A palletizing robot's turret swings 160° each way on its base. This part, fixed behind the swing axis, ends the travel at 163°. Distances are from that axis, heights from the base's top face.

- Base: a radial slot 20 mm wide and 6.5 deep, open at both ends. Two M10 threads, 24 deep, open in its floor at 162 and 182 mm.
- Striker on the turret: a radial dog 34 mm wide, reaching out to 166 mm, from 5 to 22 mm high. It arrives from either side.
- A rubber jacket, 16 mm thick where the dog strikes, will be moulded round the part. The dog's face must meet it squarely.
- Stalled drive: 2110 N m, which is 13.4 kN at 157 mm.
- Full speed: 175°/s, with a payload of 25 kg at up to 1800 mm.
- The turret's rim turns at 145 mm. A motor housing passes over at 22 mm high.
- 400 a year.

The dog arrives at 163°, so its faces lie 17° off the slot. The stop is therefore a wedge whose flanks slope 17°, set 16 mm behind the dog's faces. Over its 44 mm length it widens from 22.7 to 49.6 mm.

It is milled from 42CrMo4, since the steel must hold once the rubber is squeezed flat. A tongue, 19.9 mm wide and 6 deep, fits the slot and takes the side load: 13.4 kN on 44 × 6 mm is 51 MPa on average, easy for steel and iron. The two M10 screws hold the stop down against tipping, and by friction against the 3.9 kN that acts along the slot.

That covers a stalled drive, but not a run-in at full speed. The payload alone then moves at 5.5 m/s and carries 378 J, while 13.4 kN over all 16 mm of rubber takes up 214 J at most. To stay at 13.4 kN, the buffer would need over 28 mm of travel for the payload, and more for the arm. There is no room for that: at 163° the dog's face lies under 30 mm from the slot's middle, measured at 157 mm, and rubber and steel must share this. A stronger dog, stop and slot are no cure either. Over 16 mm the force averages over 23 kN for the payload alone, it climbs far higher as the rubber goes flat, and the arm's joints have to bear the same jolt.

So this brief leaves no sure way to catch a run-in at full speed, and the lead engineer has to choose. One way is a speed guard that slows the turret before it reaches the stop. It must work apart from the controller, whose failure is what causes a run-in. The payload carries 214 J at 132°/s, so the guard must be set well below that. The other way is less swing: a degree is 2.7 mm at the dog, so the 12 mm of rubber that the payload alone lacks cost at least 4.5° each way. Both figures are only limits, since the arm adds its own energy and rubber can't be squeezed to nothing; the arm's moment of inertia is needed to set either. Both also hold only if the drive's power is cut before the dog strikes, again apart from the controller: a drive that still pushes brings up to 13.4 kN by itself, which leaves nothing to slow the turret with. The guard is the better choice, as it keeps the 160° and this part's shape. Until this is settled, the stop is good for a stalled drive only and shouldn't be released for making. The model below is sized for that drive's 13.4 kN.

The body is 19 mm high, which overlaps the dog by 14 mm and leaves 3 mm under the motor housing. Screw heads can't stand proud there, so they sit in counterbores 11 mm deep. The inner end is at 150 mm, which leaves room for rubber before the turret's rim.

CAD program (build123d, mm):

```python
"""J1 stop. The origin lies on the base's top face, 172 mm from the swing axis; X points away from that axis, and Z up."""

import math
from dataclasses import dataclass
from build123d import *

HERE = Location()
DRILL_POINT = 0.3  # of the diameter, 118 degrees
PITCH = {3: 0.5, 4: 0.7, 5: 0.8, 6: 1, 8: 1.25, 10: 1.5, 12: 1.75}
TAP_DRILL = {3: 2.5, 4: 3.3, 5: 4.2, 6: 5, 8: 6.8, 10: 8.5, 12: 10.2}
CLEAR = {3: 3.4, 4: 4.5, 5: 5.5, 6: 6.6, 8: 9, 10: 11, 12: 13.5}


@dataclass(frozen=True)
class Holes:
    """Like holes. Each place lies on the face, with its Z pointing out of the metal."""

    places: list
    d: float
    depth: float
    kind: str = "through"  # or tapped, tapped through, reamed, flat
    counterbore: tuple = ()  # diameter, depth
    countersink: float = 0
    fine: float = 0  # the pitch, if it isn't coarse
    passage: float = 0  # how deep the drill goes, if it runs on into a room

    @property
    def pitch(self):
        return self.fine or PITCH.get(self.d, 1)

    @property
    def drill_d(self):
        if "tapped" in self.kind:
            return self.d - self.fine if self.fine else TAP_DRILL[self.d]
        return self.d - 0.2 if self.kind == "reamed" else self.d

    @property
    def drill_depth(self):
        return self.passage or self.depth + {"tapped": math.ceil(2 * self.pitch), "reamed": 2}.get(self.kind, 0)

    def section(self):
        r, core = self.d / 2, self.drill_d / 2
        mouth = [(r, 0)]
        if self.counterbore:
            mouth = [(self.counterbore[0] / 2, 0), (self.counterbore[0] / 2, -self.counterbore[1]), (r, -self.counterbore[1])]
        if self.countersink:
            mouth = [(self.countersink / 2, 0), (r, r - self.countersink / 2)]
        floor = [(0, -self.depth)]
        if self.kind in ("tapped", "reamed"):
            floor = [(core, -self.depth), (core, -self.drill_depth), (0, -self.drill_depth - DRILL_POINT * self.drill_d)]
        return [(0, 1), (mouth[0][0], 1), *mouth[1 - bool(self.countersink):], (r, -self.depth), *floor]


def on_top(z, points=((0, 0),), frame=HERE):
    return [frame * Pos(x, y, z) for x, y in points]


def outline(corners, plane=Plane.XY):
    """A face through corners (x, y) or (x, y, radius)."""
    points, stops = [Vector(*c[:2]) for c in corners], []
    for k, corner in enumerate(corners):
        here, radius = points[k], corner[2] if len(corner) > 2 else 0
        back, on = (points[k - 1] - here).normalized(), (points[(k + 1) % len(points)] - here).normalized()
        half = math.radians(back.get_angle(on)) / 2
        reach = radius / math.tan(half) if radius else 0
        crown = here + (back + on).normalized() * (radius / math.sin(half) - radius) if radius else None
        stops.append((here + back * reach, crown, here + on * reach))
    edges = []
    for (start, crown, end), following in zip(stops, stops[1:] + stops[:1]):
        edges += [Edge.make_three_point_arc(start, crown, end)] if crown else []
        edges.append(Edge.make_line(end, following[0]))
    return Face(Wire(edges)).moved(plane.location)


def turned(corners, angle=360):
    """A solid of revolution about Z through corners (r, z) or (r, z, radius)."""
    return Solid.revolve(outline(corners, Plane.XZ), angle, Axis.Z)


def machine(*features):
    """Cuts seats and holes into the piece that is being built."""
    add([place * cutter for feature in features for cutter in [turned(feature.section())] for place in feature.places], mode=Mode.SUBTRACT)


J1_STOP_X = -172
J1_STOP_SCREWS = [(-10, 0), (10, 0)]
STOP_KEYWAY = (20, 6.5)
DOG_HALF = 17
J1_STOP_ANGLE, J1_STOP_HALF, J1_STOP_HEIGHT, J1_TONGUE = 163, 22, 19, (STOP_KEYWAY[0] - 0.1, 6)
J1_BUFFER_T = 16
J1_STOP_HOLES = Holes(on_top(J1_STOP_HEIGHT, J1_STOP_SCREWS), CLEAR[10], J1_STOP_HEIGHT + J1_TONGUE[1], counterbore=(17.5, 11))


def j1_wedge(half, behind):
    """A plan whose flanks lie so far behind the dog's face at the end of its travel."""
    turn = math.radians(180 - J1_STOP_ANGLE)
    flank = [(x, (x - J1_STOP_X) * math.tan(turn) - (DOG_HALF + behind) / math.cos(turn)) for x in (-half, half)]
    return flank + [(x, -y) for x, y in flank[::-1]]


J1_STOP_PLAN = j1_wedge(J1_STOP_HALF, J1_BUFFER_T)

with BuildPart() as stop:
    extrude(outline(J1_STOP_PLAN), J1_STOP_HEIGHT, dir=(0, 0, 1))
    Box(2 * J1_STOP_HALF, *J1_TONGUE, align=(Align.CENTER, Align.CENTER, Align.MAX))
    machine(J1_STOP_HOLES)

result = stop.part
```
